Inside a machine's electrical cabinet a plate of switchgear hangs on an upright sheet steel wall. Four spacers, on a rectangle 406 × 476, hold it off the wall; with 300 machines that makes 1,200 a year.

The plate is 2 thick with 8 mm holes. Each corner gets an M6 × 12 screw from the front with a 1.6 washer, and there is no access behind the wall for a nut. On the plate's back, screw tips stand out 5 mm. The front of the plate may be at most 25 from the wall, or the deepest device comes too near the door.

Plate, devices and wiring weigh about 8 kg. The plate is taken out for wiring and put back, so the threads are used more than once. The wall is painted after fabrication.

Each spacer carries about 20 N, so handling and thread life decide the size. I take 16 mm round bar in S235, sawn to 18 mm and tapped M6 right through. It can be welded to the wall before painting, which needs no nut behind.

With 18 mm plus the plate, the front stands 20 mm off the wall, inside the 25 mm allowed. Behind the plate 13 mm stays free beyond the screw tips.

The screw passes 3.6 mm of washer and plate, and 8.4 mm of it engages. That is more than its own diameter, enough for steel that is undone now and then. The 16 mm face gives the plate a 4 mm wide ring to sit on round its 8 mm hole. A through thread is quicker to tap than a blind one and lets chips fall out.

CAD program (FreeCAD, mm):

```python
"""Plate standoff."""

import FreeCAD as App
import Part
from FreeCAD import Vector

STANDOFF_D = 16
STANDOFF_L = 18
Z = Vector(0, 0, 1)


def drill(shape, d, points, way, depth):
    for p in points:
        shape = shape.cut(Part.makeCylinder(d / 2, depth, Vector(*p), way))
    return shape


def tap_through(shape, d, points, way, depth):
    """Tapped holes through a wall, at the thread's major diameter."""
    return drill(shape, d, points, way, depth)


standoff = Part.makeCylinder(STANDOFF_D / 2, STANDOFF_L)
standoff = tap_through(standoff, 6, [(0, 0, 0)], Z, STANDOFF_L)

result = standoff
Part.show(result)
```
